The navigation head on top of a driverless forklift needs a cover, 400 times a year. Measured from the truck's centre (x), the fork heel (y, negative forward) and the floor (z), it closes over a steel floor plate 365 mm wide, from y -454.5 to -224.5, at z 1837 to 1841. A mast tie rises past behind it at y -193, where 25 mm must stay free for fingers after 1 mm of mast play. The cover carries a lamp with a 22 mm stem on the front at (-92, 1900), two 18 mm sensors one above the other, 36 mm apart, on the front near (120, 1893), and an antenna with a 22 mm stem and a 50 mm flat gasket on each side at y -276, z 1882. A 22 mm camera barrel looks up through the roof at (0, -378) and ends at z 1957. Four M4 screws hold the cover: they come up through the plate into ABS blocks, separate parts bonded inside the cover's side walls at x ±168, y -405 and -253.

One vacuum-formed ABS shell, open below, covers the plate and its equipment and needs only one tool at this volume. Its wall is 3 mm with 3° of draft, and at its lower edge the inside stands 1.5 mm outside the floor plate's outline all round. That makes it 374 mm wide and 239 long at the foot.

The finger gap decides the back. At y -220 it leaves 27 mm to the tie. Mast play takes 1 mm and forming scatter about 0.5, so 25.5 remains.

The front corners have a radius of 36 mm and the rear ones 20. With 36 at the rear, the flat side would end at y -256 and the antenna's gasket, which reaches -251, would hang over the curve.

The roof is flat round the camera at z 1957 and falls about 18 mm to the back wall, measured before the edge is rounded. Stems of 22 mm get 22.5 mm holes, the sensors 18.5, and the camera 25, since it is fixed to the floor and not to the shell.

The model, in CadQuery:

```python
"""Head shell."""

import math
import cadquery as cq

RIGHT = (1, 0, 0)
REAR = (0, 1, 0)
SIDES = (-1, 1)
PANEL_T = 3
SHELL_WALL = 3
DRAFT = 3
PANEL_HOLE = 22.5
HEAD_X, HEAD_FRONT, HEAD_FOOT, HEAD_TOP, HEAD_R = 187, -459, 1835, 1957, 36
HEAD_REAR, HEAD_REAR_R = -220, 20  # the head's back and its corners
HEAD_CROWN, HEAD_DROP = -350, 20  # the roof falls away behind the crown
GASKET = 1.3
CAMERA_Y = -378


def tan(degrees):
    return math.tan(math.radians(degrees))


def head_front(x, z):
    return cq.Plane((x, HEAD_FRONT + (z - HEAD_FOOT) * tan(DRAFT), z), RIGHT, (0, -1, tan(DRAFT)))


LAMP, BEZEL = head_front(-92, 1900), head_front(120, 1893)
PODS = [cq.Plane((s * (HEAD_X - 47 * tan(DRAFT)), -276, HEAD_FOOT + 47), REAR, (s, 0, tan(DRAFT))) for s in SIDES]


def head_plan(inset):
    x, front, rear = HEAD_X - inset, HEAD_FRONT + inset, HEAD_REAR - inset
    return (
        cq.Sketch()
        .polygon([(x, front), (x, rear), (-x, rear), (-x, front), (x, front)])
        .vertices("<Y")
        .fillet(HEAD_R - inset)
        .reset()
        .vertices(">Y")
        .fillet(HEAD_REAR_R - inset)
        .reset()
    )


def head_body(inset=0):
    top = HEAD_TOP - inset
    run = HEAD_REAR - HEAD_CROWN
    radius = (run**2 + HEAD_DROP**2) / (2 * HEAD_DROP)
    half = math.atan2(HEAD_DROP, run)  # half the angle of the roof's arc
    fall = (
        cq.Workplane("YZ")
        .moveTo(HEAD_CROWN, top)
        .threePointArc(
            (HEAD_CROWN + radius * math.sin(half), top - radius * (1 - math.cos(half))),
            (HEAD_REAR, top - HEAD_DROP),
        )
        .lineTo(HEAD_REAR, top + 5)
        .lineTo(HEAD_CROWN, top + 5)
        .close()
        .extrude(HEAD_X, both=True)
    )
    return (
        cq.Workplane("XY", origin=(0, 0, HEAD_FOOT))
        .placeSketch(head_plan(inset))
        .extrude(top - HEAD_FOOT, taper=DRAFT)
        .cut(fall)
        .edges()
        .filter(lambda e: e.Center().z > top - HEAD_DROP - 1 and abs(e.Center().y - HEAD_CROWN) > 1)
        .fillet(10 - inset)
    )


shell = head_body().cut(head_body(SHELL_WALL))
for place in [LAMP, *PODS]:
    shell = shell.cut(cq.Workplane(place).workplane(offset=GASKET).circle(PANEL_HOLE / 2).extrude(-8))
shell = shell.cut(
    cq.Workplane(BEZEL)
    .workplane(offset=GASKET + PANEL_T)
    .pushPoints([(0, -18), (0, 18)])
    .circle(18.5 / 2)
    .extrude(-10)
)
# the navigation camera looks at the ceiling
shell = shell.cut(cq.Workplane("XY", origin=(0, CAMERA_Y, HEAD_TOP)).circle(25 / 2).extrude(-5))

result = shell
```
